- Closes an outdoor electrical wall box to IP65, -20 to 45 °C. It must resist flame.
- Datum: centre of the opening, in the flange's face; x right, y up, z to the front.
- Opening 228 x 328 mm, flange 250 x 350 mm. A lip 2.5 mm high runs round it, 4.1 to 5.7 mm outside the opening, and presses a sponge cord 4 mm thick and 5.4 mm wide that the door carries.
- Hinge axis at x = -130.5, z = 0. The box has two lugs, 20 mm long, centred at y = ±115. Pins are 4.5 mm, 46 mm long.
- At y = ±115 a 2 mm wire bar from each latch must rest at x = 122.4, z = 8.5. It pulls back with up to 240 N, about 110 N of it outward.
- Padlock hole 4 mm at (126.5, -53).
- Opened by gloved fingers. Depth in front of the flange: 40 mm at most.
- 20,000 a year.

The door has to keep a long seal pressed while being held only at two hinges and two latches. I mould it in PC-ABS V0 as a dish 33 mm deep with 3 mm walls, since the upright sides stiffen it between the latches.

The rim is 7.5 mm thick. Its groove is 5 mm deep and 4.8 mm wide, so the 5.4 mm cord stays in by its own squeeze. The lip compresses the cord by 1.5 mm of 4 before the rims meet.

Each latch bar rests on the rim behind a hook 20 mm long and 1.4 mm thick. The outward 110 N acts about 1 mm up: 110 / (20 x 1.4² / 6) = 17 MPa, which is low for this plastic.

Two knuckles flank each lug with 0.3 mm of play. Their 4.45 mm bore grips the pin, and slides form it. A grip 68 mm long stands 7.5 mm out from the right edge, hollowed behind for the fingers. Everything else draws straight out of the mould.

The model, in FreeCAD:

```python
"""Door."""

import FreeCAD as App
import Part
from FreeCAD import Vector
from math import atan, cos, hypot, pi, radians, sin, sqrt, tan

HALF_W, HALF_H, CORNER = 114, 164, 2  # the opening
WALL = 3
FLANGE = 11
EDGE = HALF_W + FLANGE
EYE, EYE_D = (126.5, -53), 4  # for a padlock
DOOR_DEPTH, RIM_T = 33, 7.5
GROOVE_IN, GROOVE_OUT = 2.5, 7.3
GROOVE_DEEP = 5
GRIP_AT, GRIP_L, GRIP_OUT = -27, 68, 7.5
HINGE_X, HINGES = -130.5, (115, -115)
KNUCKLE_D, LUG_L, HINGE_L, HINGE_PLAY = 10.4, 20, 50, 0.3
PIN_D = 4.5
PIN_L = 46
KNUCKLE_BORE = PIN_D - 0.05
LATCHES = (115, -115)
LEVER_W = 22
HOOK_X = 123.4  # the face of the door's hook
TAPER = 0.6


def rim(grow, z=0, corner=None):
    """The opening's outline, grown outward, at height z."""
    r = CORNER + grow if corner is None else corner
    x, y = HALF_W + grow - r, HALF_H + grow - r
    centres = ((x, y), (-x, y), (-x, -y), (x, -y))
    arcs = [
        Part.makeCircle(r, Vector(cx, cy, z), Vector(0, 0, 1), 90 * i, 90 * i + 90)
        for i, (cx, cy) in enumerate(centres)
    ]
    edges = []
    for i, arc in enumerate(arcs):
        start = arc.valueAt(arc.LastParameter)
        following = arcs[(i + 1) % 4]
        end = following.valueAt(following.FirstParameter)
        edges += [arc, Part.makeLine(start, end)]
    return Part.Wire(edges)


def drafted_rim(grow, height, draft):
    """A block on the grown outline, with drafted sides."""
    grow_end = grow - height * tan(radians(draft))
    return Part.makeLoft([rim(grow), rim(grow_end, height)], True, True)


def fillet_top(shape, z, radius):
    """Round the edges that lie at height z."""
    return shape.makeFillet(radius, [e for e in shape.Edges if abs(e.CenterOfMass.z - z) < 0.01])


def tub(grow, deep, draft):
    """A drafted block on the opening's outline, with a rounded bottom."""
    grow_end = grow - deep * tan(radians(draft))
    block = Part.makeLoft([rim(grow), rim(grow_end, deep, CORNER + grow)], True, True)
    return fillet_top(block, deep, 1 + grow)


def grip_block(back, half_back, out, half_out, height, radius=0):
    """A drafted trapezoid at the grip, its outer corners rounded if a radius is given."""
    slope = (half_back - half_out) / (out - back)
    turn = pi / 2 - atan(slope)
    outlines = []
    for z in (0, height):
        inset = z * tan(radians(1))
        x0, x1 = back + inset, out - inset
        y0 = half_back - slope * inset - inset * hypot(1, slope)
        y1 = half_out + slope * inset - inset * hypot(1, slope)
        if radius:
            r = radius - inset
            cx, cy = x1 - r, y1 - r * tan(turn / 2)
            p = [Vector(x0, y0, z)]
            p += [Vector(cx + r * cos(a), cy + r * sin(a), z) for a in (turn, turn / 2, 0)]
            q = [Vector(v.x, -v.y, v.z) for v in p]
            outlines.append(Part.Wire([
                Part.makeLine(q[0], q[1]),
                Part.Arc(q[1], q[2], q[3]).toShape(),
                Part.makeLine(q[3], p[3]),
                Part.Arc(p[3], p[2], p[1]).toShape(),
                Part.makeLine(p[1], p[0]),
                Part.makeLine(p[0], q[0]),
            ]))
        else:
            outlines.append(Part.makePolygon([
                Vector(x0, -y0, z), Vector(x1, -y1, z), Vector(x1, y1, z), Vector(x0, y0, z), Vector(x0, -y0, z),
            ]))
    # straight-edged sides become true planes
    faces = []
    for face in Part.makeLoft(outlines, True, True).Faces:
        if not any(isinstance(e.Curve, Part.Circle) for e in face.Edges):
            points = [v.Point for v in face.OuterWire.OrderedVertexes]
            face = Part.Face(Part.makePolygon(points + points[:1]))
        faces.append(face)
    shell = Part.Shell(faces)
    shell.sewShape()
    return Part.makeSolid(shell).translated(Vector(EDGE, GRIP_AT, 0))


def door_hollows():
    """The door's inside, the gasket's groove and the grip's recess."""
    inside = tub(0, DOOR_DEPTH - WALL, 1)
    groove = drafted_rim(GROOVE_OUT, GROOVE_DEEP, TAPER).cut(drafted_rim(GROOVE_IN, GROOVE_DEEP, -TAPER))
    recess = grip_block(-1.2, GRIP_L / 2 + 2, GRIP_OUT - 2, GRIP_L / 2 - 1.5, 3)
    return [inside, groove, recess]


flange = fillet_top(drafted_rim(FLANGE, RIM_T, 1), RIM_T, 3)
grip = grip_block(-2, GRIP_L / 2 + 5, GRIP_OUT, GRIP_L / 2, 5.5, 4)
parts = [tub(WALL, DOOR_DEPTH, 1), grip]

for y in LATCHES:  # hooks for the bails
    y0 = y - (LEVER_W / 2 - 1)
    points = [
        (EDGE - 3.4, 3), (EDGE - 0.1, 3), (EDGE - 0.2, RIM_T + 2),
        (HOOK_X, RIM_T + 2), (HOOK_X, RIM_T), (EDGE - 3.4, RIM_T), (EDGE - 3.4, 3),
    ]
    profile = Part.Face(Part.makePolygon([Vector(x, y0, z) for x, z in points]))
    parts.append(profile.extrude(Vector(0, LEVER_W - 2, 0)))

r = KNUCKLE_D / 2
for y in HINGES:
    for side in (-1, 1):
        y0 = y + side * (LUG_L / 2 + HINGE_PLAY)
        top = Vector(HINGE_X, y0, r)
        low = Vector(HINGE_X + r, y0, 0)
        inner_low = Vector(2 - EDGE, y0, 0)
        inner_top = Vector(2 - EDGE, y0, r)
        profile = Part.Face(Part.Wire([
            Part.Arc(top, Vector(HINGE_X - r / sqrt(2), y0, -r / sqrt(2)), low).toShape(),
            Part.makeLine(low, inner_low),
            Part.makeLine(inner_low, inner_top),
            Part.makeLine(inner_top, top),
        ]))
        parts.append(profile.extrude(Vector(0, side * ((HINGE_L - LUG_L) / 2 - HINGE_PLAY), 0)))

door = flange.multiFuse(parts).removeSplitter()

cuts = [Part.makeCylinder(EYE_D / 2, DOOR_DEPTH + 2, Vector(EYE[0], EYE[1], -1))]
for y, side in zip(HINGES, (1, -1)):
    cuts.append(Part.makeCylinder(
        KNUCKLE_BORE / 2, PIN_L + 1, Vector(HINGE_X, y + side * HINGE_L / 2, 0), Vector(0, -side, 0)
    ))
for hollow in cuts + door_hollows():
    door = door.cut(hollow)

result = door.removeSplitter()
Part.show(result)
```
